- Joins one leg of a robot's steel arch to its deck.
- Datum: deck top; x outward from the robot's middle, y from the leg's centreline, mm.
- The leg is steel tube, 30 wide along y, with its inner face at x 211. It starts 9 above the deck.
- The deck has M6 nuts at x 170 and 190, y ±18.
- Load: a 50 N shove at the arch's top gives up to 17.5 N m fore and aft at this leg, or up to 10 N m across it when the shove is sideways.
- Screws are driven from above, inside the arch.
- Indoors, with some splashes.
- 200 a year, two per robot.

The leg is steel, so a steel foot can be welded to it. An angle with one bend does the job: laser-cut S235, 3.04 mm thick and 60 mm wide.

The upright lies against the leg's inner face and rises 62 mm. As the leg starts 9 mm up, they overlap by 53 mm, which gives long welds down both edges. The flange runs inward from there, so all four screws stay open to a key.

Fore and aft, the screws are 36 mm apart, so each side holds 17.5 N m / 0.036 m = 486 N. Between bend and screws that bends half the flange: 486 N × 18 mm / 2 = 4.4 N m on 23.4 × 3.04²/6 = 36 mm³, or about 121 MPa. Sideways, 10 N m on both halves gives 139 MPa. The steel yields at 235. Holes of 6.6 mm let the arch settle before it is tightened. Bare S235 would rust where it is splashed, so foot and arch are painted together after welding.

The part in FreeCAD (millimetres):

```python
"""Hoop foot."""

import math

import FreeCAD as App
import Part
from FreeCAD import Vector

CLEAR = {3: 3.4, 4: 4.5, 5: 5.5, 6: 6.6}
DECK_T = 3.04
DECK_Z = 240
DECK_TOP = DECK_Z + DECK_T
HOOP_Y = 45
HOOP_H = 15
HOOP_X = 218.5
FOOT_T, FOOT_W, FOOT_TOP = 3.04, 60, 305
FOOT_HOLES = [(x, HOOP_Y + y) for x in (170, 190) for y in (-18, 18)]

HOOP_INNER = HOOP_X - HOOP_H / 2

x0 = FOOT_HOLES[0][0] - 10
height = FOOT_TOP - DECK_TOP
inner_r, outer_r = FOOT_T, 2 * FOOT_T

# centre of the bend
cx, cz = HOOP_INNER - outer_r, outer_r


def point(x, z):
    """A point of the section, on the foot's -y side."""
    return Vector(x, -FOOT_W / 2, z)


def bend(radius):
    """A quarter arc of the bend, from its bottom to its +x side."""
    k = radius * math.sqrt(0.5)
    return Part.Arc(point(cx, cz - radius), point(cx + k, cz - k), point(cx + radius, cz)).toShape()


section = Part.Wire([
    Part.makeLine(point(x0, 0), point(cx, 0)),
    bend(outer_r),
    Part.makeLine(point(HOOP_INNER, cz), point(HOOP_INNER, height)),
    Part.makeLine(point(HOOP_INNER, height), point(HOOP_INNER - FOOT_T, height)),
    Part.makeLine(point(HOOP_INNER - FOOT_T, height), point(HOOP_INNER - FOOT_T, cz)),
    bend(inner_r),
    Part.makeLine(point(cx, FOOT_T), point(x0, FOOT_T)),
    Part.makeLine(point(x0, FOOT_T), point(x0, 0)),
])

foot = Part.Face(section).extrude(Vector(0, FOOT_W, 0))
for x, y in FOOT_HOLES:
    foot = foot.cut(Part.makeCylinder(CLEAR[6] / 2, FOOT_T + 2, Vector(x, y - HOOP_Y, -1)))

result = foot
Part.show(result)
```
